A spring-loaded rod pushes the motor of a drill press back to keep its belt tight. I need the tip between the rod and the plate that carries the motor.

The rod's flat head is 14 mm across, with a socket 4 mm wide and 3.5 mm deep in its middle. The tip must stay in there without glue. The plate is powder-coated steel, 3 mm from the rod's head when the belt is tight. It swings on a hinge by 12 degrees to each side of square, so it tilts against the rod and slides across it. The push varies between 40 and 106 N. If the tip drags, the rod binds in its holes and the belt goes slack. There is no grease here, only dust. We build 5,000 machines a year, with one tip each.

Sliding dry on paint under 106 N calls for a plastic with low friction, and acetal moulds well at this size.

The face is a dome, 1.5 mm high on a 12 mm disc, which makes its radius about 12 mm. When the plate tilts by 12 degrees the contact moves only 2.6 mm from the rod's axis and stays on the dome; a flat tip would ride on its rim, 6 mm out, and that edge would scrape the paint and drag. The plate's slope pushes the rod aside with either tip, by up to 106 × tan 12° = 23 N, and the rod's holes take that. The whole tip is 3 mm thick, as the gap asks.

A peg at the back, 4.1 mm thick and 3 mm long, presses into the 4 mm socket. It is half a millimetre shorter than the socket, so the disc seats on the rod's head and the peg carries none of the push. A small chamfer starts it in the hole.

CAD program (CadQuery, mm):

```python
"""Tension pad. A dome that slides on the motor plate as the plate tilts; its peg points along -z."""

import math

import cadquery as cq

TENSION_PAD_D = 12
TENSION_PAD_T = 3
TENSION_DOME = 1.5
TENSION_PEG_D, TENSION_PEG, TENSION_PEG_GRIP = 4, 3, 0.1

r, peg, rim = TENSION_PAD_D / 2, (TENSION_PEG_D + TENSION_PEG_GRIP) / 2, TENSION_PAD_T - TENSION_DOME
dome_r = ((r - 0.1) ** 2 + TENSION_DOME**2) / (2 * TENSION_DOME)
half = math.asin((r - 0.1) / dome_r) / 2

pad = (
    cq.Workplane("XZ")
    .moveTo(0, TENSION_PAD_T)
    .threePointArc(
        (dome_r * math.sin(half), TENSION_PAD_T - dome_r * (1 - math.cos(half))),
        (r - 0.1, rim),
    )
    .lineTo(r, 0)
    .lineTo(peg, 0)
    .lineTo(peg, 0.4 - TENSION_PEG)
    .lineTo(peg - 0.3, -TENSION_PEG)
    .lineTo(0, -TENSION_PEG)
    .close()
    .revolve(360, (0, 0, 0), (0, 1, 0))
)

result = pad
```
